A servo motor's encoder sits in an open room, closed by a cover. This piece keeps dust out of the joint.

Datum: shaft axis, x right, y up; both outlines are symmetrical about x = 0.

- Room edge, right half: (15, 60.5), (16, 70), (37, 70), (37.5, 58), (56.5, 35.5), (56.5, 20), (66, 14), (66, -14), (56.5, -20), (56.5, -42.8), (47.5, -51), (16, -64.5), (12, -64.5), (5, -55).
- Cover edge: 1.7 mm inside (45.7, 75.2), (46.5, 55.5), (65, 34), (71.3, 32), (71.3, -33.5), (68, -39.5), (50.5, -55.5), (34, -62.5), (33, -69.5).
- Cover screws at (±63.5, ±25), (0, 67.5), (0, -62), each in a metal stand-off 7.2 mm across, which must touch the housing.
- The stand-offs hold the gap at 1.35 mm.
- Dust only, no pressure; about 115 °C.
- 3,000 a year.

The cover stops on metal, so the seal must fill a fixed 1.35 mm gap with little force. Closed-cell silicone sponge does that and stands the heat. A 2 mm sheet is squeezed by 0.65 mm, or 32%, enough to take up unevenness in a cast cover.

The shape is flat, so a steel-rule die cuts it in one stroke. The outside follows the cover's edge and the inside follows the room, which leaves the sealing line at least 3.2 mm wide.

Round holes for the stand-offs would leave only about 2 mm of sponge outside each one, which tears in handling. I open them outward as notches, 7.6 mm wide, for 0.2 mm of clearance all round. The sealing line then runs unbroken inside all six screws, and the screw holes need no seal of their own.

CAD program (build123d, mm):

```python
"""Cover gasket."""

from math import copysign
from build123d import *

WING_X = 71.3
REAR_HALF = [(45.7, 75.2), (46.5, 55.5), (65, 34), (WING_X, 32), (WING_X, -33.5), (68, -39.5), (50.5, -55.5), (34, -62.5), (33, -69.5)]
ROOM_HALF = [(15, 60.5), (16, 70), (37, 70), (37.5, 58), (56.5, 35.5), (56.5, 20), (66, 14), (66, -14), (56.5, -20), (56.5, -42.8), (47.5, -51), (16, -64.5),
             (12, -64.5), (5, -55)]  # encoder room, with a land for each screw
COVER_SCREWS = [(63.5, 25), (0, 67.5), (-63.5, 25), (-63.5, -25), (0, -62), (63.5, -25)]
STAND_OFF_D = 7.2
GASKET_SHEET = 2
COVER_INSET = 1.7


def rounded(corners):
    """A polygon from (x, y) or (x, y, corner radius)."""
    clockwise = sum(a[0] * b[1] - a[1] * b[0] for a, b in zip(corners, corners[1:] + corners[:1])) < 0
    face = Face(Wire.make_polygon([c[:2] for c in corners[::-1 if clockwise else 1]]))
    for radius in sorted({c[2] for c in corners if len(c) > 2}):
        vertices = face.vertices()
        face = face.fillet_2d(radius, [vertices.sort_by_distance((*c[:2], 0))[0] for c in corners if c[2:] == (radius,)])
    return face


def rear_sketch(inset=0.0, radius=2.0, raised=0.0):
    """The housing's outline, drawn in by inset; raised lifts its top edge, and stays 0 here."""
    half = [(REAR_HALF[0][0], REAR_HALF[0][1] + raised), *REAR_HALF[1:]]
    face = rounded(half + [(-x, y) for x, y in reversed(half)])
    if inset:
        face = Face(face.outer_wire().offset_2d(-inset, kind=Kind.INTERSECTION))
    return rounded([(v.X, v.Y, radius) for v in (e.position_at(0) for e in face.outer_wire().order_edges())])


def room_sketch():
    return rounded([(x, y, 2.8) for x, y in ROOM_HALF] + [(-x, y, 2.8) for x, y in reversed(ROOM_HALF)])


def gasket_sketch():
    """The seal runs inside the screws; a notch clears each stand-off."""
    width = STAND_OFF_D + 0.4
    with BuildSketch() as gasket:
        add(rear_sketch(COVER_INSET, 2.5))
        add(room_sketch(), mode=Mode.SUBTRACT)
        for x, y in COVER_SCREWS:
            outward = (copysign(width, x), 0) if x else (0, copysign(width, y))
            SlotCenterPoint((x + outward[0], y + outward[1]), (x, y), width, mode=Mode.SUBTRACT)
    return gasket.sketch


with BuildPart() as gasket:
    extrude(gasket_sketch(), GASKET_SHEET)

result = gasket.part
```
